In a panning turret the motor rides on the turntable and pulls itself round a fixed toothed wheel. Design that wheel.

- Shaft: 20 mm, with a 3 x 3 x 10 key that stands 1.2 mm proud.
- It rests on a bearing's inner ring, whose face is 25.4 mm across. A nut of 32 mm diameter clamps it from above, with its seat 12 mm over that ring.
- The turntable turns level with the ring's top face.
- Belt: GT2, 6 mm wide, its middle 7.5 mm above the ring. The motor's pulley has 18 teeth; the ratio is 4 to 1.
- The belt arrives already round the motor's pulley and has to slip on from above.
- The wheel holds a 3 x 2 mm magnet, outside the nut, for a sensor board that turns 3 mm above it. Seen from above, the magnet sits a quarter turn clockwise from the key.
- Peak torque 0.8 N m; 200 a year.

Four times 18 is 72 teeth, which makes the wheel 45.3 mm across. At 0.8 N m the belt pulls 0.8/0.0229 = 35 N, so aluminium is ample. I turn the blank from 6061 bar, cut the tooth gaps, broach the keyway, then tumble and anodise it so that the teeth don't wear the belt.

The toothed part is 8 mm wide for the 6 mm belt and has no flanges, so the belt slides on from above. Below it a hub of 25 x 4 mm stands on the bearing's inner ring only, and lifts the teeth clear of the turning table. Together they make the 12 mm up to the nut.

The magnet is glued flush into a 2 mm deep hole at 19.5 mm radius. That is outside the nut's 16 mm and still inside the teeth.

The model, in FreeCAD:

```python
"""Pan pulley. z = 0 is the underside of the teeth, 4 mm above the bearing's inner ring."""

import math
import FreeCAD as App
import Part
from FreeCAD import Vector

PAN_BEARING = (20, 37, 9)
KEY = 3
KEY_SEAT = 1.8
PAN_MAGNET_R = 19.5
PITCH = 2
PITCH_DEPTH = 0.254
GROOVE_D = 1.15
GROOVE_DEEP = 0.75
FLARE_D, FLARE_OUT = 1.5, 0.35  # the flanks open toward the tips, along a circle whose centre lies outside them
LARGE_TEETH = 72
PULLEY_W = 8
PAN_PULLEY_HUB = (25, 4)
MAGNET = (3, 2)


def pitch_radius(teeth):
    return teeth * PITCH / (2 * math.pi)


KEYWAY_R = PAN_BEARING[0] / 2 + KEY - KEY_SEAT + 0.2


def toothed(teeth):
    """The outline of a GT2 pulley. Tumbling gives the tips their 0.15 radius"""
    tip = pitch_radius(teeth) - PITCH_DEPTH
    groove_r, flare_r = GROOVE_D / 2, FLARE_D / 2
    groove_x = tip - GROOVE_DEEP + groove_r
    flare_x = tip + FLARE_OUT

    # where the groove meets the flare, and the flare meets the tip circle
    apart = flare_x - groove_x
    dx = (groove_r**2 - flare_r**2 + apart**2) / (2 * apart)
    inner_x, inner_y = groove_x + dx, math.sqrt(groove_r**2 - dx**2)
    outer_x = (tip**2 + flare_x**2 - flare_r**2) / (2 * flare_x)
    outer_y = math.sqrt(tip**2 - outer_x**2)

    # a point on the flare, halfway along the flank
    mid_a = (math.atan2(inner_y, flare_x - inner_x) + math.atan2(outer_y, flare_x - outer_x)) / 2
    mid_x, mid_y = flare_x - flare_r * math.cos(mid_a), flare_r * math.sin(mid_a)

    def at(x, y, angle):
        c, s = math.cos(angle), math.sin(angle)
        return Vector(x * c - y * s, x * s + y * c, 0)

    step = 2 * math.pi / teeth
    edges = []
    for i in range(teeth):
        a = i * step
        edges += [
            Part.Arc(at(outer_x, -outer_y, a), at(mid_x, -mid_y, a), at(inner_x, -inner_y, a)).toShape(),
            Part.Arc(at(inner_x, -inner_y, a), at(groove_x - groove_r, 0, a), at(inner_x, inner_y, a)).toShape(),
            Part.Arc(at(inner_x, inner_y, a), at(mid_x, mid_y, a), at(outer_x, outer_y, a)).toShape(),
            Part.Arc(at(outer_x, outer_y, a), at(tip, 0, a + step / 2), at(outer_x, -outer_y, a + step)).toShape(),
        ]
    return Part.Face(Part.Wire(edges))


(hub, hub_h), bore = PAN_PULLEY_HUB, PAN_BEARING[0] / 2 + 0.01
pulley = toothed(LARGE_TEETH).extrude(Vector(0, 0, PULLEY_W))
pulley = pulley.fuse(Part.makeCylinder(hub / 2, hub_h, Vector(0, 0, -hub_h)))
pulley = pulley.cut(Part.makeCylinder(bore, 4 * PULLEY_W, Vector(0, 0, -2 * PULLEY_W)))
pulley = pulley.cut(Part.makeCone(bore + 0.3, bore, 0.3, Vector(0, 0, -hub_h)))
pulley = pulley.cut(Part.makeBox(KEY, KEY, 4 * PULLEY_W, Vector(KEYWAY_R - KEY, -KEY / 2, -2 * PULLEY_W)))
pulley = pulley.cut(
    Part.makeCylinder(MAGNET[0] / 2 + 0.05, MAGNET[1], Vector(0, -PAN_MAGNET_R, PULLEY_W - MAGNET[1]))
)

result = pulley.removeSplitter()
Part.show(result)
```
